- Stops a cart's battery from sliding backwards; a strap already holds it down.
- Datum: middle of the battery's rear face, at floor level, y forward.
- Battery: 210 mm wide, 62 mm high, 4.3 kg, flat rear face at y = 0.
- Floor: 4 mm plate with M4 threads at (±38, −12).
- Behind: an electrical unit begins at y −26.
- Load: 130 N rearward, from a 3 g knock, taken anywhere up the chock's face.
- The battery is lowered in while this piece is in place but still loose, so nothing may overhang it.
- Dry, enclosed space inside the frame.
- Yearly need: 20.

A stop with one leg on the floor and one against the battery is an angle section, so I saw it from 20 × 20 × 2 mm 6061-T6 bar and drill two holes. No bending or milling is needed.

It is 100 mm long, which leaves 12 mm beyond each screw. The 20 mm foot stays 6 mm clear of the unit behind. The upright stands flush with the battery's face and has nothing above it, so the battery drops straight in.

The hardest case is the whole 130 N at the upper edge, 18 mm above the foot: 130 × 18 = 2,340 N mm. The upright's modulus is 100 × 2² / 6 = 67 mm³, so the stress is 35 MPa. The holes are 4.5 mm, which allows the chock to be pushed up to the battery before the screws are tightened.

The model, in FreeCAD:

```python
"""Battery chock."""

import FreeCAD as App
import Part
from FreeCAD import Vector

CLEAR = {2: 2.4, 2.5: 2.9, 3: 3.4, 4: 4.5, 5: 5.5, 6: 6.6, 8: 9.0}


def both(*points):
    """Each point on the left, then on the right."""
    return [(side * p[0], *p[1:]) for side in (-1, 1) for p in points]


BATTERY = (210, 165, 62)
BATTERY_Y = 122.5
CHOCK, CHOCK_Y = (100, 20, 2), BATTERY_Y - BATTERY[1] / 2
CHOCK_SCREWS = both((38, CHOCK_Y - 12))

CHOCK_HOLES = [Vector(x, y - CHOCK_Y, 0) for x, y in CHOCK_SCREWS]

length, leg, wall = CHOCK
chock = Part.makeBox(length, leg, leg, Vector(-length / 2, -leg, 0))
chock = chock.cut(Part.makeBox(length, leg - wall, leg - wall, Vector(-length / 2, -leg, wall)))
chock = chock.cut([Part.makeCylinder(CLEAR[4] / 2, wall, p) for p in CHOCK_HOLES])

result = chock
Part.show(result)
```
